Upper body shell of a running toy lizard, and its cell holder. Datum: hip axle at mid-width; x rearward, z up, mm.

- Belly below: seam at z 0, stepping up to z 5 ahead of x -41. Four 2.3 mm tapping screws from below at (-44.5, ±11.8) and (27, ±12.5), seats at z 3.
- Removable cover above: x -48.5 to 37, from z 14 up. It hooks in at the front on the centreline; its 5 mm screw boss comes down at x 26.5.
- Holds three AAA cells (10.5 x 44.5) in series, with flat spring contacts 7.6 wide.
- Gearbox below reaches z 5.6. Hip hubs, 8 mm, pass through both flanks at the datum; the hind legs turn beside the flanks, from y ±25.5 outward.
- Upright pivots to hold at the top: neck peg, 5 mm, at x -48, z 8 to 11.5; tail pin, 3 mm, at x 35.5, up to z 11.5.
- The tail's arm, 4.5 wide and up to z 6, swings 20° to either side about its pin and stops against the sides of its notch in the rear rim.
- Five 0.6 mm leads pass out to the head through the front, at about y 6 left, z 7.5.
- The raised head pushes on the nape with up to 290 N, near z 18.
- To be kept from rising: a circuit board's edge (x -20.3, y 13.4 left, z 4), a switch's ears (x -41.7, y ±5.7, z -10.2) and the leads' silicone sleeve, 3 mm, which lies along x in a fork of the belly, 2.5 wide and open at the top (sleeve's middle at x -36.2, y 15.2 left, z 4.2).
- Styled skin: 47 wide, top at z 25.
- Indoor toy; 100,000 a year.

The shell has to hold cells, contacts and two pivots, yet leave a simple mould. I choose injection-moulded ABS with 1.8 mm walls, and let every feature open upward or downward so that no slides are needed.

The cells lie in an arch. The outer two sit 10.1 mm from the centre and 4.3 mm lower than the middle one, which follows the round back. Their beds have a 5.5 mm radius, 0.25 mm more than the largest cell, and 1.2 mm walls. The beds end at z 5.7, just above the gearbox.

Contacts push down into 1 mm slots at both ends. The middle slot block runs into the outer ones, so bridge contacts fit as one strip.

At the neck, one square shaft does two jobs; draft widens it from 5.1 mm at the top to 5.3 mm at its foot. The peg turns in its foot, and the cover hooks under a ledge at its top. A drum at the nape gives the head a solid stop.

Four 5 mm bosses reach down to the belly's seats for the screws. Slimmer posts hold down the circuit board, the switch's ears and the leads' sleeve.

The model, in CadQuery:

```python
"""Deck."""

import math
import cadquery as cq

WALL = 1.8  # shells
DRAFT = 0.7  # bosses and ribs
SIDES = (-1, 1)
PILOT_D = 1.9
BOSS_D = 5
TORSO = (
    (-56, 4.5, 0, 10.5, 5.5, 2.2, 2.2, 0.02), (-54, 9, -4.5, 15, 5.5, 2.2, 2.2, 0.02), (-50, 13.5, -9, 19, 5.5, 2.2, 2.2, 0.02),
    (-44, 17.5, -13.5, 21.5, 4.5, 2.3, 2.3, 0.02), (-35, 21, -18, 23.5, 1, 2.4, 2.3, 0.02), (-22, 23, -20.5, 24.5, 0.5, 2.3, 2.2, 0.02),
    (-5, 23.5, -21, 25, 0.5, 2.2, 2.15, 0.02), (12, 23, -20.5, 24.5, 0.5, 2.3, 2.15, 0.02), (26, 20, -17.5, 23, 0.5, 2.4, 2.3, 0.02),
    (35, 15, -12, 20.5, 0.5, 2.3, 2.1, 0.02), (40.5, 10.5, -7.5, 17, 0.5, 2.2, 2.1, 0.02), (43.5, 5, -4, 10.5, 0.5, 2.2, 2.1, 0.02))
STEP_X, STEP_Z = -41, 5  # the lower seam runs through the axle and steps up at the chest
COVER_X = (-48.5, 37)
COVER_Z = 14
COVER_R = 5
HIP_BOSS_D, HIP_FACE, HIP_HOLE_D = 17, 25, 8.6
FINE_DEPTH = 0.2
FLANK_FOLDS = (((-46, 8.5), (-27, 12)), ((-40, 5), (-15, 10.5)), ((-29, 3.5), (-11, 7.5)))  # from and to: x, z
TORSO_SCREWS = [(x, side * y) for x, y in ((-44.5, 11.8), (27, 12.5)) for side in SIDES]
TORSO_SEAT = 3  # where belly and deck meet at the screws
COVER_SCREW_X = 26.5
TAB_Z = (15.4, 16.9)
CELL_L = 44.3
TROUGH_R = 5.5
TROUGH_WALL = 1.2
CELL_X = -5
CELL_Y = 10.1
CELL_Z = 16.7
SIDE_CELL_Z = 12.4
STRIP = 0.15
FINGER_W = 4
FORK_W = 7.6
FORK_FOOT = -7
FORK_ROOT = -5.6
FORK_TOP = 1.5
TAG_W = 1.8
FINGER_R = 0.6
FINGER_BENDS = (22, 55)
FINGER_RUNS = (6.4, 1.8)
FINGER_REACH = STRIP + FINGER_RUNS[0] * math.sin(math.radians(FINGER_BENDS[0])) + (2 * FINGER_R + STRIP) * (1 - math.cos(math.radians(FINGER_BENDS[0])))
SLOT_W, SLOT_WALL, FORK_BITE = 1, 1.4, 0.06
TAG_Y = (FORK_W - FORK_BITE - TAG_W) / 2 - 0.3
BAY_HALF = CELL_L / 2 + FINGER_REACH
NECK_X = -48
PIVOT_PLAY = 0.3
PEG_D = 5
SWIVEL_Z = (-2, 7.9)
NAPE_R = 5.5
NAPE_W = 7
NAPE_Z = (16.5, 19.5)
WIRE_GATE_W, WIRE_GATE_Z = 14.8, 10.5
GRIP_W = 2.5
GRIP_L = 2.2
TORSO_GRIP = cq.Vector(-36.2, -15.2, 4.2)
TAIL_X, TAIL_SWING, TAIL_PIN_D, TAIL_PIN_L, TAIL_PIN_Z = 35.5, 20, 3, 20, -8.5  # pin to ISO 2338, shut in between belly and deck
TAIL_SLEEVE_Z = (-3, 6)
TAIL_ARM_W = 4.5
BOARD = (27, 15.5, 1)
BOARD_AT = cq.Vector(-20.3, -12.9, -3.75)
SWITCH = (4, 8.6, 3.6)
SWITCH_EARS = (14, 0.4)
SWITCH_X = -41.7
SWITCH_Z = -10.6
EAR_Y, EAR_POST_W = 5.7, 2.2  # posts back the ears against a push on the knob


def even(rows, count, steps):
    """Rows at even steps, on curves that pass through the given ones and never overshoot them."""
    rates = [[(v - u) / h for u, v in zip(a, b)] for a, b, h in zip(rows, rows[1:], steps)]
    slopes = [rates[0], *([2 * p * q / (p + q) if p * q > 0 else 0 for p, q in zip(a, b)] for a, b in zip(rates, rates[1:])), rates[-1]]
    out = []
    for i in range(count):
        s, k = i * sum(steps) / (count - 1), 0
        while k < len(steps) - 1 and s > steps[k]:
            s, k = s - steps[k], k + 1
        t, h = s / steps[k], steps[k]
        out.append([(1 + 2 * t) * (1 - t) ** 2 * a + t * (1 - t) ** 2 * h * p + t * t * (3 - 2 * t) * b + t * t * (t - 1) * h * q
                    for a, b, p, q in zip(rows[k], rows[k + 1], slopes[k], slopes[k + 1])])
    return out


def stations(rows, count):
    return even(rows, count, [math.hypot(b[0] - a[0], max(abs(v - u) for u, v in zip(a[1:4], b[1:4]))) for a, b in zip(rows, rows[1:])])


def row_at(rows, x):
    fine = stations(rows, 200)
    k = min(max(sum(r[0] <= x for r in fine), 1), len(fine) - 1)
    return [u + (v - u) * (x - fine[k - 1][0]) / (fine[k][0] - fine[k - 1][0]) for u, v in zip(fine[k - 1], fine[k])]


def flank(rows, x, z):
    """The half width of a skin at a place on or above its widest line."""
    _, half, _, top, mid, power, _, lean = row_at(rows, x)
    return (half - lean * (z - mid)) * (1 - (abs(z - mid) / (top - mid)) ** power) ** (1 / power)


def section(x, half, bottom, top, mid, n_top, n_low, lean):
    """The outline across X: two arches that meet at the widest line."""
    edges = []
    for high, power, slope in ((top - mid, n_top, lean), (bottom - mid, n_low, min(lean, 0.02))):
        inward, turns = slope * abs(high), [k * math.pi / 200 for k in range(201)]
        rise = [math.sin(t) ** (2 / power) if 0 < k < 200 else 0 for k, t in enumerate(turns)]
        fine = [cq.Vector(x, (half - inward * r) * math.copysign(abs(math.cos(t)) ** (2 / power), math.cos(t)), mid + high * r) for t, r in zip(turns, rise)]
        run = [0]
        for a, b in zip(fine, fine[1:]):
            run.append(run[-1] + (b - a).Length)
        points = [fine[0]]
        for k in range(1, 10):
            s = run[-1] * k / 10
            i = sum(r <= s for r in run) - 1
            points.append(fine[i] + (fine[i + 1] - fine[i]) * ((s - run[i]) / (run[i + 1] - run[i])))
        points.append(fine[-1])
        ways = [cq.Vector(0, -inward, way * high).normalized() * (run[-1] / 10) for way in (1, -1)]
        edges.append(cq.Edge.makeSpline(points, tangents=ways, parameters=list(range(11)), scale=False))
    return cq.Wire.assembleEdges(edges)


def body(rows, wall=0):
    """A smooth solid through the rows; with a wall, the room inside it."""
    if wall:
        fine, inner = stations(rows, 120), []
        for before, r, after in zip([fine[0], *fine], fine, [*fine[1:], fine[-1]]):
            half, bottom, top = (r[i] + way * wall * math.hypot(1, (after[i] - before[i]) / (after[0] - before[0])) for i, way in ((1, -1), (2, 1), (3, -1)))
            if rows[0][0] + wall <= r[0] <= rows[-1][0] - wall and half > 1.5 and top - bottom > 3:
                inner.append((r[0], half, bottom, top, min(max(r[4], bottom + 1.2), top - 1.2), *r[5:]))
        rows = inner
    return cq.Workplane(obj=cq.Solid.makeLoft([section(*r) for r in stations(rows, 24)]))


def post(x, y, root, tip, d, draft=DRAFT):
    """A boss or a core pin along Z that is d across at its tip."""
    high, foot = abs(tip - root), cq.Plane((x, y, root), (0.6, 0.8, 0), (0, 0, tip - root))
    if draft:
        pin = cq.Solid.makeCone(d / 2 + high * math.tan(math.radians(draft)), d / 2, high)
    else:
        pin = cq.Solid.makeCylinder(d / 2, high)
    return cq.Workplane(obj=pin.moved(cq.Location(foot)))


def rib(xs, ys, root, tip, draft=DRAFT):
    """A rib, block or pocket along Z that spans xs and ys at its tip."""
    high, (x0, x1), (y0, y1) = abs(tip - root), sorted(xs), sorted(ys)
    more, way = high * math.tan(math.radians(draft)), math.copysign(1, tip - root)
    foot = cq.Plane((x0 - more, y1 + more if way > 0 else y0 - more, root), (1, 0, 0), (0, -way, 0))
    wedge = cq.Solid.makeWedge(x1 - x0 + 2 * more, high, y1 - y0 + 2 * more, more, more, x1 - x0 + more, y1 - y0 + more)
    return cq.Workplane(obj=wedge.moved(cq.Location(foot)))


def pilot(x, y, mouth, depth):
    """The tapered hole for a tapping screw; a negative depth runs toward -Z."""
    return post(x, y, mouth - math.copysign(0.5, depth), mouth + depth, PILOT_D - 2 * abs(depth) * math.tan(math.radians(DRAFT)))


def about(centre, size):
    return centre - size / 2, centre + size / 2


def torso_skin():
    boss = (
        cq.Workplane("YZ")
        .polyline([(19, 0), (HIP_FACE, 0), (HIP_FACE, HIP_HOLE_D / 2 + 1), (HIP_FACE - 0.4, HIP_BOSS_D / 2 - 1), (HIP_FACE - 1.4, HIP_BOSS_D / 2), (19, HIP_BOSS_D / 2)])
        .close()
        .revolve(360, (0, 0, 0), (1, 0, 0))
    )
    return body(TORSO).union(boss).union(boss.mirror("XZ"))


def flank_fold(start, end):
    """A small step in the left flank, which runs out upward and toward both ends."""
    line = [(start[0] + (end[0] - start[0]) * k / 6, start[1] + (end[1] - start[1]) * k / 6) for k in range(7)]
    ledge = cq.Edge.makeSpline([cq.Vector(x, (FINE_DEPTH if 0 < k < 6 else -FINE_DEPTH) - flank(TORSO, x, z), z) for k, (x, z) in enumerate(line)])
    face = cq.Face.makeRuledSurface(ledge, ledge.moved(cq.Location((0, -2, 0.5))))
    rise = cq.Vector(0, 6 * math.sin(math.radians(DRAFT)), 6 * math.cos(math.radians(DRAFT)))
    return cq.Workplane(obj=cq.Solid.extrudeLinear(face, rise))


def under_seam():
    return (
        cq.Workplane("XZ")
        .polyline([(-90, STEP_Z), (STEP_X - 0.3, STEP_Z), (STEP_X + 0.3, 0), (80, 0), (80, -60), (-90, -60)])
        .close()
        .extrude(60, both=True)
    )


def cover_zone(more=0):
    """All that lies above the upper seam, grown by more."""
    return (
        cq.Workplane("XY", origin=(sum(COVER_X) / 2, 0, COVER_Z - more))
        .box(COVER_X[1] - COVER_X[0] + 2 * more, 120, 60, centered=(True, True, False))
        .edges("|Y")
        .fillet(COVER_R + more)
    )


def swing_gate(x, way, width, swing, seam, floor):
    """The notch in a shell's rim in which an arm swings about an upright pivot; its sides are the stops."""
    turn = math.radians(swing)
    flank_way, rims = cq.Vector(way * math.cos(turn), math.sin(turn), 0), []
    for z in (seam + math.copysign(1, seam - floor), floor):
        root = cq.Vector(0, width / 2 / math.cos(turn) + abs(z - floor) * math.tan(math.radians(DRAFT)), 0) + flank_way * 3.8
        points = [cq.Vector(x + p.x, side * p.y, z) for side in (1, -1) for p in [root, root + flank_way * 9][::side]]
        rims.append(cq.Wire.makePolygon(points, close=True))
    return cq.Workplane(obj=cq.Solid.makeLoft(rims, True))


def tail_gate():
    return swing_gate(TAIL_X, 1, TAIL_ARM_W - 0.06, TAIL_SWING, 0, TAIL_SLEEVE_Z[1] + 2 * PIVOT_PLAY)


def nape():
    """The drum about the neck's axis against which the raised head stops."""
    return post(NECK_X, 0, NAPE_Z[0] - 5, NAPE_Z[1], 2 * NAPE_R)


def wire_gate():
    return rib((NECK_X - 10, NECK_X - 4.3), about(0, WIRE_GATE_W), 0, WIRE_GATE_Z, 1)


def tab_window():
    """A square shaft in the deck: the neck's peg runs in its foot, and the cover's tab hooks under a ledge at its top."""
    top = COVER_Z + COVER_R + 0.5
    shaft = rib(about(NECK_X, PEG_D + 0.05), about(0, PEG_D + 0.05), SWIVEL_Z[1], top)
    return shaft.cut(rib((NECK_X - 5, COVER_X[0]), (-5, 5), top + 1, TAB_Z[1] + 0.2, 0))


def hip_hole():
    return post(0, 0, -30, 30, HIP_HOLE_D, 0).rotate((0, 0, 0), (1, 0, 0), 90)


CELLS = ((-CELL_Y, SIDE_CELL_Z), (0, CELL_Z), (CELL_Y, SIDE_CELL_Z))


def at_bay_ends(tool):
    """A solid at both ends of the bay; its X points into the bay."""
    front = tool.translate((CELL_X - BAY_HALF, 0, 0))
    return front.union(front.rotate((CELL_X, 0, 0), (CELL_X, 0, 1), 180))


def troughs(more, half):
    """The three beds of the cells, grown by more."""
    r, beds = TROUGH_R + more, cq.Workplane()
    for y, z in CELLS:
        beds = beds.union(
            cq.Workplane("YZ", origin=(CELL_X, y, z))
            .moveTo(-r, 15)
            .lineTo(-r, 0)
            .threePointArc((0, -r), (r, 0))
            .lineTo(r, 15)
            .close()
            .extrude(half + 1, both=True)
        )
    return beds.intersect(rib(about(CELL_X, 2 * half), (-30, 30), COVER_Z + 15, SIDE_CELL_Z - TROUGH_R - more - 0.1))


def contact_slot(y, z):
    """A contact's slot behind the end wall of a bay, and the window for its finger; X points at the cell."""
    slot = rib((0, SLOT_W), about(y, FORK_W), z + 12, z + FORK_FOOT).intersect(rib((-1, 2), about(y, FORK_W - FORK_BITE), z + 13, z + FORK_FOOT - 1, 0))
    return slot.union(rib((0.5, SLOT_W + SLOT_WALL + 0.5), about(y, FINGER_W + 0.8), z + 12, z + FORK_ROOT - 0.3))


def tag_hole(y, z):
    return rib((0, SLOT_W), about(y, TAG_W + 0.6), z + FORK_FOOT + 1, z + FORK_FOOT - 3, 0)


def cell_bay():
    """The cells' beds and the contacts' slots: at the front a bridge for the left and the middle cell and a single contact for the right one, at the rear the reverse."""
    bay = troughs(0, BAY_HALF - SLOT_W - SLOT_WALL)
    for y, z in CELLS:
        bay = bay.union(at_bay_ends(contact_slot(y, z)))
    bay = bay.union(at_bay_ends(rib((0, SLOT_W), (-CELL_Y, 0), CELL_Z + 12, CELL_Z + FORK_FOOT)))
    return bay.union(at_bay_ends(tag_hole(CELL_Y + TAG_Y, SIDE_CELL_Z)))


floor, block = COVER_Z - WALL, (-1.2, SLOT_W + SLOT_WALL)

fittings = cq.Workplane()
for x, y in TORSO_SCREWS:
    fittings = fittings.union(post(x, y, COVER_Z + COVER_R, TORSO_SEAT, BOSS_D))
fittings = (
    fittings
    .union(post(TAIL_X, 0, COVER_Z + COVER_R, TAIL_SLEEVE_Z[1] + PIVOT_PLAY, TAIL_PIN_D + 3))
    .union(rib(about(NECK_X, PEG_D + 2.6), about(0, PEG_D + 2.6), 21, SWIVEL_Z[1] + PIVOT_PLAY))  # upper bearing of the neck's peg
    .union(rib(about(BOARD_AT.x, 1.2), about(BOARD_AT.y - BOARD[2] / 2, 2.4), floor, BOARD_AT.z + BOARD[1] / 2 + 0.2))  # keeps the board in its grooves
    .union(rib((TORSO[0][0], NECK_X), about(0, 1.4), 21, WIRE_GATE_Z + 0.5))  # ties that bearing to the nose
    .union(rib(about(TORSO_GRIP.x, GRIP_L), about(TORSO_GRIP.y, GRIP_W - 0.6), floor + 1, TORSO_GRIP.z + GRIP_W / 2))  # shuts the sleeve's fork
)
for side in SIDES:
    fittings = fittings.union(rib((SWITCH_X - 1, SWITCH_X + SWITCH[0] / 2), about(side * EAR_Y, EAR_POST_W), floor + 1, SWITCH_Z + SWITCH_EARS[1]))
fittings = (
    fittings
    .union(rib((TORSO[-1][0] - WALL - 0.2, TORSO[-1][0]), about(0, 16), floor + 2, 0))  # lines the flat rear wall
    .union(troughs(TROUGH_WALL, BAY_HALF - 1).intersect(rib((-60, 60), (-30, 30), 0, floor + 0.5, 0)))
)
for y, z in CELLS:
    fittings = fittings.union(at_bay_ends(rib(block, about(y, FORK_W + 2.2 if y else 2 * CELL_Y), floor + 0.5, z + FORK_FOOT - 1)))  # the middle block runs into the outer ones
fittings = fittings.intersect(body(TORSO, WALL / 2)).cut(cover_zone(WALL / 2))

part = (
    torso_skin()
    .union(nape().intersect(rib((NECK_X - 10, NECK_X), about(0, NAPE_W), 0, 30)))
    .cut(under_seam())
    .cut(cover_zone())
    .cut(body(TORSO, WALL).cut(cover_zone(WALL)))
)
for start, end in FLANK_FOLDS:
    fold = flank_fold(start, end)
    part = part.cut(fold).cut(fold.mirror("XZ"))
part = (
    part
    .union(fittings)
    .union(at_bay_ends(rib(block, about(0, FORK_W + 2.2), COVER_Z - 0.5, CELL_Z + FORK_TOP)))
    .cut(cell_bay())
)
for x, y in TORSO_SCREWS:
    part = part.cut(pilot(x, y, TORSO_SEAT, 8))
part = (
    part
    .cut(post(TAIL_X, 0, 0, TAIL_PIN_Z + TAIL_PIN_L + 0.3, TAIL_PIN_D + 0.1))
    .cut(post(COVER_SCREW_X, 0, floor - 1, COVER_Z + 1, BOSS_D + 1.6, 0))
    .cut(hip_hole())
    .cut(tail_gate())
    .cut(wire_gate())
    .cut(tab_window())
)

result = part
```
